Users bolt their grippers to this piece at the end of a robot arm, and change them often.

- Tool side to ISO 9409-1-40-4-M6: four M6 on a 40 mm circle, a 6 H7 pin hole at 20 mm radius, recess 25 H7, rim 50 h8.
- Arm side: reducer output with a centring recess 28 mm across and 3 mm deep, and eight M3 threads on a 38 mm circle.
- No more than 13 mm from the reducer's face to the tool's face.
- No screw may stand above the tool's face.
- A gauge sets the joint's zero with a 4 mm pin in the rim.
- Peak torque 34 N m, bending 56 N m.
- 600 of them a year.

Eight screws for the arm and four threads and a pin for the tool have to share almost the same circle. I set the M3 screws at 22.5° and every 45° from there, and the M6 threads at 45° and every 90°. About 1.5 mm of metal stays between a screw's counterbore and its neighbour.

Such thin walls and frequent tool changes call for steel: 42CrMo4, bought quenched and tempered, turned and then drilled, tapped and reamed. The M6 threads run through the full 11 mm.

The M3 heads lie in counterbores 4 mm deep, 1 mm under the face. By friction they hold about 8 × 3.8 kN × 0.15 × 19 mm = 87 N m, against 34.

At the back a 27.97 mm spigot, 2.5 mm long, centres the flange in the reducer without touching bottom. A 14 mm hole runs through the middle. The gauge's hole is reamed in the rim opposite the tool's pin, where no thread is in the way. The surface is blackened.

The part in CadQuery (millimetres):

```python
"""Tool flange. Z points toward the tool and counts from an axis in the robot's wrist: the reducer's face lies at z = 86, the tool's face at z = 97."""

import cadquery as cq

FLANGE_FACE = 97
J6_ORIGIN_D = 4
J6_ORIGIN_X = (39, 91.5)
REDUCER_6 = dict(taps=(38, 8, 3, 22.5), recess=(28, 3))
J6_FACE = 86

FIT = 0.03
LEAD = 0.5  # lead-in chamfer
TOOL_FLANGE = dict(d=50, recess=25, bolts=(40, 4, 6, 45), pin=(20, 0))  # ISO 9409-1-40-4-M6
CLEARANCE = {3: 3.4, 4: 4.5, 5: 5.5, 6: 6.6, 8: 9, 10: 11}

bore_r = 14 / 2
spigot_r = (REDUCER_6["recess"][0] - FIT) / 2
flange_r = TOOL_FLANGE["d"] / 2
recess_r = TOOL_FLANGE["recess"] / 2

FLANGE_PROFILE = [
    (bore_r, J6_FACE - 2.5),
    (spigot_r - LEAD, J6_FACE - 2.5),
    (spigot_r, J6_FACE - 2.5 + LEAD),
    (spigot_r, J6_FACE),
    (flange_r, J6_FACE),
    (flange_r, FLANGE_FACE - LEAD),
    (flange_r - LEAD, FLANGE_FACE),
    (recess_r + LEAD, FLANGE_FACE),
    (recess_r, FLANGE_FACE - LEAD),
    (recess_r, FLANGE_FACE - 6),
    (bore_r, FLANGE_FACE - 6),
]

piece = cq.Workplane("XZ").polyline(FLANGE_PROFILE).close().revolve(360, (0, 0), (0, 1))

# screws, with counterbores
d, count, m, first = REDUCER_6["taps"]
piece = (
    piece.faces(">Z").workplane(origin=(0, 0, FLANGE_FACE))
    .polarArray(d / 2, first, 360, count)
    .cboreHole(CLEARANCE[m], 6.2, 4)
)

# tool screws
d, count, m, first = TOOL_FLANGE["bolts"]
piece = (
    piece.faces(">Z").workplane(origin=(0, 0, FLANGE_FACE))
    .polarArray(d / 2, first, 360, count)
    .hole(m)
)

# tool dowel
piece = (
    piece.faces(">Z").workplane(origin=(0, 0, FLANGE_FACE))
    .pushPoints([TOOL_FLANGE["pin"]])
    .hole(6, 6.5)
    .pushPoints([TOOL_FLANGE["pin"]])
    .hole(6 - 0.2, 6.5 + 1)
)

# origin
side = cq.Workplane("YZ", origin=(-flange_r, 0, J6_ORIGIN_X[1]))
piece = (
    piece.cut(side.circle(J6_ORIGIN_D / 2).extrude(4))
    .cut(side.circle((J6_ORIGIN_D - 0.2) / 2).extrude(4 + 1))
)

result = piece
```
